Wire must not touch the iron where a motor's coils turn round the ends of the stator teeth. This part covers one end of the stack; the same part serves both ends, 40,000 a year.
- Datum: the stack's end face, z = 0, on the axis.
- Stack: bore 74; twelve teeth, 11 wide, the first at 0 degrees; coil space from 39.6 to 53.5 along the tooth; slot mouths 3.2, which a winding needle must still reach.
- Locating holes: 2.5 diameter at radius 55, at 0, 120 and 240 degrees.
- Paper slot liners stand 2.5 above the stack beside each tooth.
- Coils: 40 turns of 1 mm wire, wound tight in place, up to 6.3 thick.
- A circuit board, 79 to 111 in diameter, rests at z = 11.
- Stay inside 114.6 diameter. Up to 120 °C; flame-retardant.

Twelve separate caps would mean twelve pieces to place at each end, so I join them into one moulded ring. PA6-GF30 V0 is stiff enough to take the wire's pull, and flame-retardant.

The base plate is 1.8 mm thick and follows the teeth, with every slot left open for liner and needle. It starts at 74.4 diameter, just back from the stack's bore.

Over each tooth lies a crown whose top is at 3 mm. That lifts the wire above the liner's 2.5 mm cuffs, and rounded edges spare the enamel. A flange on the shoe keeps the turns out of the bore. An outer wall, 26 mm wide and 1.6 thick, holds them in where the coil is thickest. Both rise to 11 mm, and the outer walls carry the board. Their sides have 0.7 degrees of draft.

Three tapered pegs, 3 mm long, locate the ring. At 2.2 mm they enter the holes with play, and their even spacing lets the same ring be turned over for the other end.

The model, in build123d:

```python
"""Tooth insulator. One ring covers the ends of all teeth: z = 0 lies on the stack. Each tooth has a rounded crown between two flanges, and the slots stay open."""

from math import cos, radians, sin
from build123d import *

PUNCH_CORNER = 0.3
STATOR_ID = 74
TEETH = 12
TOOTH_W = 11
SHOE_BACK = 39.6
YOKE_FACE = 53.5
SLOT_MOUTH = 3.2
SHOE_TIP = 1.4
INSULATOR_ID, INSULATOR_OD, INSULATOR_T, BOBBIN_WALL, BOBBIN_CAP, BOBBIN_H, BOBBIN_OUTER_W = 74.4, 114, 1.8, 1.6, 3, 11, 26
PEGS = 3
PEG_R = 55
PEG_D = 2.2
PEG_L = 3
TOP = (Align.CENTER, Align.CENTER, Align.MAX)
CUT = Mode.SUBTRACT


def turn(point, angle):
    a = radians(angle)
    return point[0] * cos(a) - point[1] * sin(a), point[0] * sin(a) + point[1] * cos(a)


def polar(radius, angle):
    return turn((radius, 0), angle)


def level(z):
    return Plane.XY.offset(z)


def profile(*points, plane=Plane.XZ):
    """A closed outline; a point's third number rounds that corner."""
    with BuildSketch(plane) as outline:
        Polygon(*[p[:2] for p in points], align=None)
        for p in (p for p in points if len(p) > 2):
            fillet(outline.vertices().sort_by_distance(p[:2])[0], p[2])
    return outline.sketch


PEG_PLACES = [polar(PEG_R, k * 360 / PEGS) for k in range(PEGS)]


def slot_outline():
    """One stator slot about the x axis, open to the bore."""
    half = 180 / TEETH
    side = [(STATOR_ID / 2 - 2, -SLOT_MOUTH / 2), (STATOR_ID / 2 + SHOE_TIP, -SLOT_MOUTH / 2), turn((SHOE_BACK, TOOTH_W / 2), -half), turn((YOKE_FACE, TOOTH_W / 2), -half)]
    return [*side, (YOKE_FACE / cos(radians(half)), 0), *[(x, -y) for x, y in reversed(side)]]


def slot_section():
    return profile(*[(*p, PUNCH_CORNER) for p in slot_outline()], plane=Plane.XY)


with BuildSketch() as plate:
    Circle(INSULATOR_OD / 2)
    Circle(INSULATOR_ID / 2, mode=CUT)
    with PolarLocations(0, TEETH, 180 / TEETH):
        add(slot_section(), mode=CUT)
with BuildPart() as bobbin:
    with BuildSketch(level(INSULATOR_T)):
        add(plate.sketch)
        Polygon((0, 0), polar(SHOE_BACK, -180 / TEETH), (SHOE_BACK - 0.2, -TOOTH_W / 2), (SHOE_BACK - 0.2, TOOTH_W / 2), polar(SHOE_BACK, 180 / TEETH), align=None, mode=Mode.INTERSECT)
        with Locations((YOKE_FACE, 0)):
            Rectangle(BOBBIN_WALL, BOBBIN_OUTER_W, align=(Align.MIN, Align.CENTER))
    extrude(amount=BOBBIN_H - INSULATOR_T, taper=0.7)
    v, edge = TOOTH_W / 2, BOBBIN_CAP - INSULATOR_T - 0.1
    crown = profile((-v, INSULATOR_T), (v, INSULATOR_T), (v, BOBBIN_CAP, edge), (-v, BOBBIN_CAP, edge), plane=Plane.YZ.offset(SHOE_BACK - 1))
    extrude(crown, amount=YOKE_FACE - SHOE_BACK + 1.5, dir=(1, 0, 0))
with BuildPart() as insulator:
    extrude(plate.sketch, amount=INSULATOR_T)
    with PolarLocations(0, TEETH):
        add(bobbin.part)
    with Locations(*PEG_PLACES):
        Cone(PEG_D / 2 - 0.15, PEG_D / 2, PEG_L, align=TOP)

result = insulator.part
```
